Background: a half-round acoustic wall is built up on this part, its innermost structural layer. Heights are from mid-height, angles from mid-back.

- Concave face at radius 176 mm, convex face at most 1.2 mm further out. Felt is wrapped on the convex side.
- Rail floors at ±148.3 mm: it stands on the lower one and must not reach the upper. Rail lips reach 7.8 mm from each floor, with foam between.
- End channels at ±89°; stop at least 1.5 mm short.
- Eight spacers at ±21.69° and ±65.07°, heights ±96.8 mm. Each has a 7.8 mm pilot that must be located here and a 12 mm shoulder that bears on the convex face.
- Two 6 mm tubes pass radially at ±19.45°, height −145.2 mm, without touching.
- At least half open to sound; 250 g at most.
- Tooling money is short.
- Yearly need: 3,000.

One hole size can serve both the sound and the spacers. Every hole is 8 mm, so eight of them locate the 7.8 mm pilots and no second punch size is needed for them. The 12 mm shoulders bear on the metal round the holes.

The columns are 3.34° apart, or 10.3 mm, and the staggered rows 8.8 mm. That puts spacers 13 columns and 22 rows apart, exactly on the lattice. The field is 50.3/(10.3 × 8.8) = 55% open with webs of 2.2 mm.

I make it from 1 mm 5052-H32 aluminium, punched with a cluster tool on a turret press, rolled and anodised. It weighs about 210 g; steel would be far over the limit.

Plain margins of 12.3 mm below and 10.3 mm above give the foam and rail lips a smooth seat. The top stops 2 mm short of its rail. The tubes' centres lie only 3.1 mm above the lower edge, so a 7 mm hole would break out. I make it a notch, open downwards.

The model, in CadQuery:

```python
"""Inner skin."""

from math import degrees
import cadquery as cq

HEIGHT, ARC, WALL_R = 299, 178, 192
SKIN_T = 1
FELT_T = 3
AIR_GAP = 8
WALL_T = 2 * (SKIN_T + FELT_T) + AIR_GAP
INNER_R = WALL_R - WALL_T
LAYER_ARC = ARC - 1.5  # the layers end inside the end strips
RAIL_H = 8
RAIL_T = 1.2
FLOOR_Z = HEIGHT / 2 - RAIL_T  # from mid-height
SKIN_EDGES = (-FLOOR_Z, FLOOR_Z - 2)
HOLE_PITCH = 5
ROW_PITCH = 4.4  # with HOLE_PITCH, the finer grid of the wall's outer skin, which sets the spacers' places
STEP = degrees(HOLE_PITCH / (WALL_R - SKIN_T / 2))
BOARD_ARC, ROD_Z = 29 * STEP, 22 * ROW_PITCH  # spacers: between their columns, and from mid-height
INNER_STEP, INNER_ROW_PITCH, INNER_COLUMNS, INNER_ROWS = BOARD_ARC / 13, 8.8, 52, 31
BOLT_ANGLES, BOLT_Z = (-13 * STEP, 13 * STEP), 4.3  # tubes, above the rail's underside
TUBE_NOTCH = 7
SLEEVE_HOLE = 8
NOTCH_Z = BOLT_Z - HEIGHT / 2  # the tubes' centres, from mid-height


def radial(angle, r, z=0):
    """A place on the wall, its z pointing out of the back."""
    return cq.Location((0, 0, 0), (0, 0, 1), angle) * cq.Location((0, -r, z), (1, 0, 0), 90)


def curved_sheet(r, t, low, high, arc=LAYER_ARC):
    return (
        cq.Workplane("XZ")
        .moveTo(r - t, low)
        .rect(t, high - low, centered=False)
        .revolve(arc, (0, 0, 0), (0, 1, 0))
        .rotate((0, 0, 0), (0, 0, 1), -90 - arc / 2)
    )


def tube_notch():
    """The room that a cross tube needs in the lower edge of a layer."""
    return (
        cq.Workplane("XY", origin=(0, -RAIL_H / 2, -WALL_T))
        .slot2D(RAIL_H + TUBE_NOTCH, TUBE_NOTCH, 90)
        .extrude(2 * WALL_T)
    )


def perforated_skin(r, row_pitch, rows, bolt_cut):
    """A skin is a stack of bands, one for each row of holes, sewn between two plain margins."""
    def circle(d):
        return cq.Wire.makeCircle(d / 2, cq.Vector(0, 0, 0), cq.Vector(0, 0, 1))

    def bore(d):
        return cq.Solid.makeCylinder(d / 2, SKIN_T).faces("%CYLINDER")

    def band(holes):
        sheet = curved_sheet(r, SKIN_T, -row_pitch / 2, row_pitch / 2)
        sides = sorted(sheet.faces("%CYLINDER").vals(), key=lambda f: f.Area())
        ends = sheet.faces("#Z").vals()
        rims = [[circle(d).moved(radial(a, at)) for a, d in holes] for at in (r - SKIN_T, r)]
        bores = [bore(d).moved(radial(a, r - SKIN_T)) for a, d in holes]
        pierced = [side.addHole(*rim).fix() for side, rim in zip(sides, rims)]
        return cq.Shell.makeShell([*pierced, *ends, *bores])

    field_z = len(rows) * row_pitch / 2
    top = curved_sheet(r, SKIN_T, field_z, SKIN_EDGES[1])
    bottom = curved_sheet(r, SKIN_T, SKIN_EDGES[0], -field_z)
    for a in BOLT_ANGLES:
        bottom = bottom.cut(cq.Workplane(obj=bolt_cut.val().moved(radial(a, r, NOTCH_Z))))
    margins = top.faces("not <Z").vals() + bottom.faces("not >Z").vals()
    bands = {holes: band(holes) for holes in set(rows.values())}
    stack = [bands[holes].translate(cq.Vector(0, 0, z)) for z, holes in rows.items()]
    return cq.Workplane(obj=cq.Solid.makeSolid(cq.Shell.makeShell([*margins, *stack])))


def hole_rows(d, step, row_pitch, columns, rows):
    """Each row's height, and the angle and size of its holes."""
    field = {}
    for k in range(-(rows // 2), rows // 2 + 1):
        z = k * row_pitch
        count = columns - round((z - ROD_Z) / row_pitch) % 2
        field[z] = tuple(((i - (count - 1) / 2) * step, d) for i in range(count))
    return field


rows = hole_rows(SLEEVE_HOLE, INNER_STEP, INNER_ROW_PITCH, INNER_COLUMNS, INNER_ROWS)

result = perforated_skin(INNER_R + SKIN_T, INNER_ROW_PITCH, rows, tube_notch())
```
